Please draw the pin that a spray gun's trigger swings on. Measure from the outer face of one trigger cheek. The cheeks are 1.5 mm steel with 5 mm holes, and their outer faces are 21.6 mm apart. Between them sits an aluminium body, 18 mm thick, also with a 5 mm hole, and a 0.2 mm shim on each side.

The far end takes a standard M4 lock nut, 5 mm high. However hard that nut is tightened, the trigger must swing freely, with about 0.2 mm of end play.

The worst load is a 150 N pull on the locked trigger, which puts about 410 N across the pin, shared by the two cheeks. The joint is greased and also earths the trigger. It is assembled by hand with a spanner and a screwdriver, 20,000 times a year.

A nut on a plain bolt would pinch the cheeks. I use a shouldered pin: a 4.9 mm shank 21.8 mm long, so the nut locks against the shoulder and leaves 0.2 mm over the cheeks.

The load is light. 205 N at each cheek is 11 MPa in shear and 28 MPa of bearing on the 1.5 mm sheet. Soft C10C steel is enough, so the pin can be cold headed from wire and its thread and neck rolled, which wastes almost no metal at this volume. The neck is an undercut, which heading alone can't form. Zinc plating protects it and still conducts.

The head is 8 mm across and 2.5 mm high, with a 1.2 mm screwdriver slot to hold it while the nut turns. A neck of 3.1 mm, 1 mm long, parts thread from shoulder, so the nut can run right up. The thread ends 0.2 mm beyond the nut.

The part in FreeCAD (millimetres):

```python
"""Pivot pin."""

import FreeCAD as App
import Part
from FreeCAD import Vector

M4 = (4, 0.7)
PIVOT_D = 4.9
PIVOT_SLOT, PIVOT_RELIEF = (1.2, 1.2), 3.1
TRIGGER_W = 21.6
PIVOT_PIN = [(8, -2.5), (8, 0), (PIVOT_D, 0), (PIVOT_D, TRIGGER_W + 0.2), (PIVOT_RELIEF, TRIGGER_W + 0.2), (PIVOT_RELIEF, TRIGGER_W + 1.2),
             (M4[0], TRIGGER_W + 1.2), (M4[0], TRIGGER_W + 5.4)]  # (diameter, z)

# half section, with a 0.5 chamfer on the head and 0.4 on the tip
head_d, head_z = PIVOT_PIN[0]
tip_d, tip_z = PIVOT_PIN[-1]
section = [
    (0, head_z), (head_d / 2 - 0.5, head_z), (head_d / 2, head_z + 0.5),
    *((d / 2, z) for d, z in PIVOT_PIN[1:-1]),
    (tip_d / 2, tip_z - 0.4), (tip_d / 2 - 0.4, tip_z), (0, tip_z),
]
profile = Part.makePolygon([Vector(x, 0, z) for x, z in section + section[:1]])
pin = Part.Face(profile).revolve(Vector(0, 0, 0), Vector(0, 0, 1), 360)

# screwdriver slot across the head
slot = Part.makeBox(10, PIVOT_SLOT[0], 2 * PIVOT_SLOT[1],
                    Vector(-5, -PIVOT_SLOT[0] / 2, head_z - PIVOT_SLOT[1]))

result = pin.cut(slot)
Part.show(result)
```
